A pump's carrying handle slides straight up between two guides, and each guide must steer it and stop it. From the handle's mid-plane (y) and the deck (z), the handle's face is at y 13 and carries two upright ribs at x ±40, 3.7 mm wide, standing out 4.5 mm, with their tops at z 19.1 when it is down; it must rise about 34 mm and then hang on the guides, with up to 200 N on each. The guide stands on the deck over M4 threads at x ±28, y 20.5, beside a round pump head of 116 mm diameter centred at y 81 and 59 mm high, which it must not overtop. Yearly need is 4,000, for a lab where the case is wiped with ethanol.

The ribs need a stop at z 19.1 + 34.4 = 53.5, so that is the underside of the roof. The roof is 2.5 mm thick and the guide 56 mm high, below the head. One rib's 100 N shears the roof beside the front wall over 2 × 2.5 × 2.5 = 12.5 mm², or 8 MPa, which suits PA6 with 30% glass.

The part is an injection-moulded shell, open below and toward the head. The ribs run in slots through its front wall, which stands 0.3 mm off the handle at the deck and 0.9 mm at the top. The slots' bevelled mouths lead the ribs in. Running faces are drafted only 0.6° so that the play stays small over the travel, while edges where the mould halves shut lean 3°.

The back is hollowed to the head's curve, 0.3 mm clear at the deck. Two deep wells take the screw heads down to a 3 mm floor, so the pull goes straight into the deck.

The model, in build123d:

```python
"""Handle guide."""

import math
from build123d import *

CORNER = 3
M4_CLEAR = 4.5
WALL, DRAFT = 2.5, 1
SHUT_OFF = 3
HANDLE_W = 26
GUIDE_W, GUIDE_H, GUIDE_END, GUIDE_PLAY, SLIM_DRAFT = 102.5, 56, 49, 0.3, 0.6
GUIDE_FACE, GUIDE_ROOF = HANDLE_W / 2 + GUIDE_PLAY, GUIDE_H - WALL
LUG_X = 40
LUG_W = 3.7
WELL_X, WELL_Y, WELL_D, WELL_FLOOR = 28, 20.5, 8.6, 3
HEAD_Y = 81
HEAD_D = 116
UP = (Align.CENTER, Align.CENTER, Align.MIN)


def lean(height, angle=DRAFT):
    return height * math.tan(math.radians(angle))


def guide_end():
    return Plane((0, GUIDE_END, 0), z_dir=(0, 1, lean(1, SHUT_OFF)))


def slot_mouth():
    """A bevel on both edges of a lug's slot, which widens downward and leads the lug in."""
    with BuildPart() as mouth:
        for z in (0, GUIDE_ROOF):
            w = LUG_W / 2 + 2 * GUIDE_PLAY + lean(GUIDE_ROOF - z, SHUT_OFF)
            with BuildSketch(Plane((0, GUIDE_FACE + lean(z, SLIM_DRAFT), z))):
                Polygon((-w, -w), (w, -w), (w, 0), (0, w / 2), (-w, 0), align=None)
        loft(ruled=True)
    return mouth.part


def guide_room():
    """The hollow under a guide, round its two screw wells, with the slots for the handle's lugs."""
    with BuildPart() as room:
        with BuildSketch():
            with Locations((0, GUIDE_FACE + WALL)):
                RectangleRounded(GUIDE_W - 2 * WALL, GUIDE_END, 1, align=(Align.CENTER, Align.MIN))
        extrude(amount=GUIDE_ROOF, taper=SLIM_DRAFT)
        split(bisect_by=guide_end(), keep=Keep.BOTTOM)
        with Locations((0, WELL_Y)), GridLocations(2 * WELL_X, 1, 2, 1):
            Cone(WELL_D / 2 + 2, WELL_D / 2 + 2 + lean(GUIDE_H, SLIM_DRAFT), GUIDE_H, align=UP, mode=Mode.SUBTRACT)
        with BuildSketch():
            with Locations((0, GUIDE_FACE + WALL - 1)), GridLocations(2 * LUG_X, 1, 2, 1):
                Rectangle(LUG_W + GUIDE_PLAY + 2 * lean(GUIDE_H, SLIM_DRAFT), 2 * WALL)
        extrude(amount=GUIDE_ROOF, taper=SLIM_DRAFT)
        with GridLocations(2 * LUG_X, 1, 2, 1):
            add(slot_mouth())
    return room.part


hug = HEAD_D / 2 + 0.3
with BuildPart() as guide:
    with BuildSketch():
        with Locations((0, GUIDE_FACE)):
            RectangleRounded(GUIDE_W, GUIDE_END, 1, align=(Align.CENTER, Align.MIN))
    extrude(amount=GUIDE_H, taper=SLIM_DRAFT)
    split(bisect_by=guide_end(), keep=Keep.BOTTOM)
    fillet(guide.faces().sort_by(Axis.Y)[-1].edges().filter_by(lambda e: abs(e.center().X) > 1), 1)
    with BuildSketch(Plane.XZ):
        RectangleRounded(GUIDE_W - 2 * lean(GUIDE_H, SLIM_DRAFT) + 1.2, 2 * GUIDE_H, CORNER + 1)
    extrude(amount=-HEAD_Y, mode=Mode.INTERSECT)
    with Locations((0, HEAD_Y)):
        Cone(hug, hug + lean(GUIDE_H, SLIM_DRAFT), GUIDE_H, align=UP, mode=Mode.SUBTRACT)
    add(guide_room(), mode=Mode.SUBTRACT)
    with Locations((0, WELL_Y, WELL_FLOOR)), GridLocations(2 * WELL_X, 1, 2, 1):
        Cone(WELL_D / 2, WELL_D / 2 + lean(GUIDE_H, SLIM_DRAFT), GUIDE_H, align=UP, mode=Mode.SUBTRACT)
        Hole(M4_CLEAR / 2, WELL_FLOOR)

result = guide.part
```
